- Closes the open back of a mower's hollow drive wheel, so that grass does not pack inside. Water must still get out.
- Datum: wheel axis and the wheel's back face.
- Seat in the rim: bore 167 mm at the face, 166.8 mm at 2.4 mm depth, where a ledge 1.1 mm wide begins. The rim is PP-GF30.
- A fixed, ribbed axle housing passes through the middle, up to 50 mm in diameter at this face. Its ribs widen evenly toward the chassis, to 64 mm at 5 mm outside the face. The cover turns round it at 35 rpm and must clear it by at least 2 mm.
- The neighbouring screw heads end 7 mm outside the back face; stay flush with it.
- No wheel load, only mud, wet grass and small stones. It is never taken off again.
- Two per mower, 40,000 a year.

Since the cover never comes off, I weld it to the rim's ledge. That calls for the rim's own material, PP-GF30, and saves screws that mud would clog.

It is a flat ring 2.4 mm thick, so it fills the seat and ends flush. The outside is 166.7 mm, which drops into the 167 mm bore by hand. The 58 mm hole leaves 4 mm round the axle housing at the face itself. The housing's ribs widen just outside it, and on the slant the gap to them is 2.3 mm. A 56 mm hole would leave only 1.8 mm there, 0.2 mm short of what is asked.

Five windows 11 mm wide run from a radius of 68.5 mm out through the ring's edge. Water runs out through them as the wheel turns, while most of the back stays closed to grass. The drum's wall lies at 82.3 mm, so windows that ended at a radius of 77.5 mm would keep a puddle almost 5 mm deep inside. The open ends take 55 mm of some 520 mm from the weld; the 465 mm left hold a cover that bears no wheel load. The gate lies on a flat 0.6 mm inside the rim of the disc, so its stub cannot hold the cover off its seat. All walls draw straight.

The part in build123d (millimetres):

```python
"""Wheel cover. Welded into the rim's back, round the axle housing; five windows drain the wheel.

z = 0 is the middle of the wheel's width; the back face lies at z = -23, and z points from it into the wheel.
"""

import math
from build123d import *

WHEEL_W = 46
GATE_RELIEF = 0.6  # room for a gate's vestige on a face that fits
DRUM_R = 85
SPOKES = 5
COVER_T = 2.4


def tan(degrees):
    return math.tan(math.radians(degrees))


def oblong(x, y, length, width, r):
    return [(x + i * length / 2, y + j * width / 2, r) for i, j in ((-1, -1), (1, -1), (1, 1), (-1, 1))]


def outline(corners, z=0, grow=0):
    """A closed line through corners (x, y, radius), moved outward by grow."""
    points = [Vector(c[0], c[1], z) for c in corners]
    sense = math.copysign(1, sum(a.X * b.Y - b.X * a.Y for a, b in zip(points, points[1:] + points[:1])))
    turns = []
    for k, p in enumerate(points):
        before, after = (p - points[k - 1]).normalized(), (points[(k + 1) % len(points)] - p).normalized()
        out = Vector(before.Y + after.Y, -before.X - after.X) * (sense / (1 + before.dot(after)))
        p, r = p + out * grow, corners[k][2] if len(corners[k]) > 2 else 0
        if not r:
            turns.append((p, None, p))
            continue
        r = max(r + grow * sense * math.copysign(1, before.cross(after).Z), 0.3)
        half = math.acos(before.dot(after)) / 2
        turns.append((p - before * r * math.tan(half), p + (after - before).normalized() * r * (1 / math.cos(half) - 1), p + after * r * math.tan(half)))
    edges = []
    for (start, middle, end), following in zip(turns, turns[1:] + turns[:1]):
        if middle is not None:
            edges.append(Edge.make_three_point_arc(start, middle, end))
        edges.append(Edge.make_line(end, following[0]))
    return Wire(edges)


def tiers(corners, *levels):
    """A solid on one outline through levels (z, grow)."""
    return Solid.make_loft([outline(corners, z, grow) for z, grow in levels], ruled=True)


def prism(corners, z0, z1, draft=1, grow=0):
    """The outline at z0, narrowing by its draft toward z1."""
    if not draft:
        return Solid.extrude(Face(outline(corners, z0, grow)), (0, 0, z1 - z0))
    return tiers(corners, (z0, grow), (z1, grow - abs(z1 - z0) * tan(draft)))


def lathe(profile, at=(0, 0)):
    """A profile (r, z, radius) turned about the upright through at."""
    return Pos(*at) * Solid.revolve(Face(Plane.XZ * outline(profile)), 360, Axis.Z)


def post(at, d, z0, z1, draft=0.7):
    """A round post of diameter d at z0, narrowing by its draft toward z1."""
    return lathe([(0, z0), (d / 2, z0), (d / 2 - abs(z1 - z0) * tan(draft), z1), (0, z1)], at[:2])


def gate_flat(r, z0, z1):
    """What is cut from a round rim of radius r at z0, so that the gate's vestige stays inside the circle."""
    return prism(oblong(r - GATE_RELIEF + 5, 0, 10, r, 0), z0, z1, -1)


COVER_SEAT = DRUM_R - 1.6

back = -WHEEL_W / 2
with BuildPart() as cover:
    add(post((0, 0), 2 * COVER_SEAT - 0.1, back, back + COVER_T, 1))
    window = prism(oblong(78.5, 0, 20, 11, 1), back - 1, back + COVER_T + 1, -1)  # runs out through the edge, so that no puddle stays
    add(gate_flat(COVER_SEAT - 0.05, back, back + COVER_T), mode=Mode.SUBTRACT)
    # the hole clears the housing's ribs, which widen outside the back face
    add([post((0, 0), 58, back - 1, back + COVER_T + 1, -1), *(Rot(Z=360 * (k + 0.25) / SPOKES) * window for k in range(SPOKES))], mode=Mode.SUBTRACT)

result = cover.part
```
